This floor closes a robot car's lower body and carries its electronics. Datum: upper face, at the middle of the body's front; y rearward; mm.

- Body opening: x ±42, y 2 to 171, with side ledges 2.4 below the rim, which must end flush. M3 nuts below x ±38.3, y 5.8 and 167.2.
- Controller, 68.6 × 53.4 × 1.6, with 3.2 holes at (14.3, 95.3), (−37.8, 90.2), (−37.8, 62.3) and (13, 47.1).
- Cover: inner walls at x ±42, y 27.8 to 106, of which the first 2 are its front wall; window for a USB plug in the left (+x) wall, y 46.7 to 66.7, 3.8 to 17.4 up; catches 8 wide, 2.1 high and 1.4 proud at y 78 and 99.
- Cab: sockets for 3 mm studs at (±29.5, 9), screws from below at (±29.5, 20).
- Rangefinder: tallest rear chips end at y 14.15; its plug passes down.
- 9 V block, 48.5 × 26.5 × 17.5 (51.4 long with its snap connector on), behind y 140, changed without tools.
- Toggle switch with M6 bush at (0, 128).
- Wires pass between storeys. Payload 0.1 kg at the rear. 100 a year.

Nearly everything here stands on one flat plate, so it is printed in PLA, flat, with its bosses up. The ledges and the flush rim fix 2.4 mm of thickness. A 0.3 mm gap all round lets it drop in, and countersunk screws keep the top clear.

The controller sits 4.2 mm up on three screw bosses and one peg; the fine pilot holes are drilled after printing. That height leaves room for 3.8 mm tabs under the board's edge, whose pockets keep the cover's catches.

Two posts stand 0.3 mm behind the rangefinder's outer chips, so the module can't back out and needs no screws. Its plug drops through a 16 × 16 mm throat.

The battery lies on its narrow side between fences 7 mm high, with slots for a hook-and-loop strap. Three openings of 20 × 7 mm pass the wires, and two small slots take a cable tie for the battery's leads.

The model, in build123d:

```python
"""Deck. The upper storey's floor, let in flush between the tub's walls; z = 0 is its upper face."""

from build123d import *

SIDES = (1, -1)  # left, right
WALL = 2
GAP, SLIDE = 0.2, 0.3  # play of printed pieces that are pushed together, and of those that must drop in
LEAD_IN, RAMP = 0.4, 1  # chamfers that guide a piece in
LAYER = 0.2
UP = (Align.CENTER, Align.CENTER, Align.MIN)
M3_CLEAR = 3.4
SUNK_HEAD_D = 5.5
SMALL_SCREW_PILOT = 1.7
TUB_W = 88
TUB_L = 173
DECK_T, DECK_R = 2.4, 1
INNER_X = TUB_W / 2 - WALL
SCREW_X, SCREW_IN = 38.3, 5.8
DECK_SCREWS = [(s * SCREW_X, y) for y in (SCREW_IN, TUB_L - SCREW_IN) for s in SIDES]
PCB_T = 1.6
CAB_L = 27.5
FOOT_X = 29.5
CAB_SCREW_Y = 20
STUD_Y = 9
STUD_D = 3
STUD_H = 2.4
COVER_Y = CAB_L + SLIDE
COVER_L = 78.2
PORT_Y = 56.7
CATCH_L = 8
CATCH_H = 2.1
CATCH_OUT = 1.4
CAN_L = 12
CHIP_H = 1.75  # the tallest SOIC package (JEDEC MS-012)
CAN_OUT = 1.2
SENSOR_Y = CAN_L - CAN_OUT
UNO_X = 28.3
UNO_LIFT = 4.2
UNO_HOLES, UNO_PEG, UNO_HOLE_D = [(14, 2.5), (66.1, 7.6), (66.1, 35.5)], (15.3, 50.7), 3.2
USB_V = 38.1
USB_Y = PORT_Y + 3  # a USB 2.0 B plug (boot 11.5 x 10.5) passes the window and clears the front tyre by 1.3
UNO_Y = USB_Y + USB_V
BATTERY_L = 46.4
BATTERY_W = 26.5
BATTERY_T = 17.5
SNAP_T = 4.5
SNAP_OFF = 0.5
BATTERY_X, BATTERY_Y = -33, 157
STRAP_W, STRAP_T, STRAP_X = 10, 1.2, BATTERY_X + BATTERY_L / 2  # hook and loop
WIRE_D = 1.3  # 24 AWG, 3.5 A
TIE_W = 2.5
TIE_T = 1
TIE_X = -16
TIE_Y = 123
SWITCH_Y = 128
BUSH_HOLE = 6.4
GUIDE_T, GUIDE_H, GUIDE_L, FENCE_T, FENCE_H = 2.8, 7.4, 14, 2, 7
KEEPER_H = UNO_LIFT - 2 * LAYER  # the tabs that keep the catches stay under the controller's edge
CATCH_YS = (78, COVER_Y + COVER_L - GUIDE_L / 2)
GUARD_X, GUARD_Y, GUARD_L, GUARD_H, GUARD_T = 34.9, 75, 16, 16, 2.8
UNO_BOSS_D, PEG_BOSS_D = 6.5, 4.5
BACK_POST_X, BACK_POST_W, BACK_POST_H, BACK_POST_FOOT, BACK_POST_TOP = 20, 4, 16, 7, 2.4
OPENING_W, OPENING_L, OPENING_R, SCREW_ROOM = 20, 7, 2, 8
SIGNAL_OPENING, REAR_OPENING, SUPPLY_OPENING = (-15.5, 37), (-21, 103), (21, 103)
THROAT_Y, THROAT_W, THROAT_L = 5, 16, 16  # the opening under the rangefinder


def on_uno(u, v):
    return UNO_X - u, UNO_Y - v


def across(y):
    """Sketch plane across the robot: x, z, with its normal forward."""
    return Plane.XZ.offset(-y)


edge_x = INNER_X - SLIDE
with BuildPart() as deck:
    with BuildSketch():
        with Locations((0, TUB_L / 2)):
            RectangleRounded(2 * edge_x, TUB_L - 2 * (WALL + SLIDE), DECK_R)
    extrude(amount=-DECK_T)
    chamfer(deck.edges().group_by(Axis.Z)[0], LEAD_IN)
    with Locations(*DECK_SCREWS):
        CounterSinkHole(M3_CLEAR / 2, SUNK_HEAD_D / 2, counter_sink_angle=90)

    # Tabs that guide the cover; the low ones have pockets for its catches
    # The last pair ends with the cover, so that its front wall can't seat there if it is turned round
    for y, height, lead in ((COVER_Y + WALL + SLIDE + GUIDE_L / 2, GUIDE_H, RAMP), *[(y, KEEPER_H, LEAD_IN) for y in CATCH_YS]):
        with BuildSketch(across(y)):
            Polygon((edge_x - GUIDE_T, 0), (edge_x, 0), (edge_x, height - lead), (edge_x - lead, height), (edge_x - GUIDE_T, height), align=None)
            mirror(about=Plane.YZ)
        extrude(amount=GUIDE_L / 2, both=True)
    with Locations(*[(s * edge_x, y) for s in SIDES for y in CATCH_YS]):
        Box(2 * CATCH_OUT, CATCH_L + 2 * LEAD_IN, CATCH_H + SLIDE, align=UP, mode=Mode.SUBTRACT)

    # Studs that locate the cab, and posts that back the HC-SR04 rangefinder behind its two outer chips
    with Locations(*[(s * FOOT_X, STUD_Y) for s in SIDES]):
        Cylinder(STUD_D / 2, STUD_H, align=UP)
    chamfer(deck.edges(Select.LAST).group_by(Axis.Z)[-1], LEAD_IN)
    back = SENSOR_Y + PCB_T + CHIP_H + SLIDE
    for side in SIDES:
        with BuildSketch(Plane.YZ.offset(side * BACK_POST_X)):
            Polygon((back, 0), (back + BACK_POST_FOOT, 0), (back + BACK_POST_TOP, BACK_POST_H), (back + RAMP, BACK_POST_H), (back, BACK_POST_H - 2 * RAMP), align=None)
        extrude(amount=BACK_POST_W / 2, both=True)

    # Bosses and a peg on the Arduino Uno's hole pattern
    with Locations(*[on_uno(*hole) for hole in UNO_HOLES]):
        Cylinder(UNO_BOSS_D / 2, UNO_LIFT, align=UP)
    with Locations(*[(*on_uno(*hole), UNO_LIFT) for hole in UNO_HOLES]):
        Hole(SMALL_SCREW_PILOT / 2)
    with Locations(on_uno(*UNO_PEG)):
        Cylinder(PEG_BOSS_D / 2, UNO_LIFT, align=UP)
        Cylinder(UNO_HOLE_D / 2 - GAP, UNO_LIFT + PCB_T + RAMP, align=UP)
    chamfer(deck.edges(Select.LAST).group_by(Axis.Z)[-1], LEAD_IN)
    # This wall shields the controller from fingers at the window
    with Locations((GUARD_X, GUARD_Y)):
        Box(GUARD_T, GUARD_L, GUARD_H, align=UP)

    # Pocket for the largest 9 V block (IEC 6HR61), with gaps for its strap and round the deck's screws
    half = BATTERY_T / 2 + SLIDE
    near, far = BATTERY_X - SNAP_OFF - SNAP_T - SLIDE, BATTERY_X + BATTERY_L + SLIDE
    with BuildSketch():
        with Locations(((near + far) / 2, BATTERY_Y)):
            RectangleRounded(far - near + 2 * FENCE_T, 2 * (half + FENCE_T), FENCE_T)
            Rectangle(far - near, 2 * half, mode=Mode.SUBTRACT)
        with Locations((STRAP_X, BATTERY_Y)):
            Rectangle(STRAP_W + 2 * RAMP, 2 * BATTERY_W, mode=Mode.SUBTRACT)
        with Locations(*DECK_SCREWS):
            Rectangle(SCREW_ROOM, SCREW_ROOM, mode=Mode.SUBTRACT)
    extrude(amount=FENCE_H)

    # Hole for the MTS-202 switch's M6 bush; its nut and toothed washer keep it from turning
    with Locations((0, SWITCH_Y)):
        Hole(BUSH_HOLE / 2)
    chamfer(deck.edges(Select.LAST).group_by(Axis.Z)[0], LEAD_IN)

    # The rangefinder's pins and plug pass down through the throat
    with BuildSketch():
        with Locations((0, THROAT_Y + THROAT_L / 2)):
            RectangleRounded(THROAT_W, THROAT_L, OPENING_R)
    extrude(amount=-DECK_T, mode=Mode.SUBTRACT)

    # Wire openings, slots for the strap and the cable tie, and holes for the cab's screws
    with BuildSketch():
        with Locations(SIGNAL_OPENING, REAR_OPENING, SUPPLY_OPENING):
            RectangleRounded(OPENING_W, OPENING_L, OPENING_R)
        with Locations(*[(STRAP_X, BATTERY_Y + s * (BATTERY_T / 2 + STRAP_T)) for s in SIDES]):
            Rectangle(STRAP_W + RAMP, 2 * STRAP_T)
        with Locations(*[(TIE_X + s * (WIRE_D + TIE_T), TIE_Y) for s in SIDES]):
            Rectangle(2 * TIE_T, TIE_W + 2 * SLIDE)
        with Locations(*[(s * FOOT_X, CAB_SCREW_Y) for s in SIDES]):
            Circle(M3_CLEAR / 2)
    extrude(amount=-DECK_T, mode=Mode.SUBTRACT)

result = deck.part
```
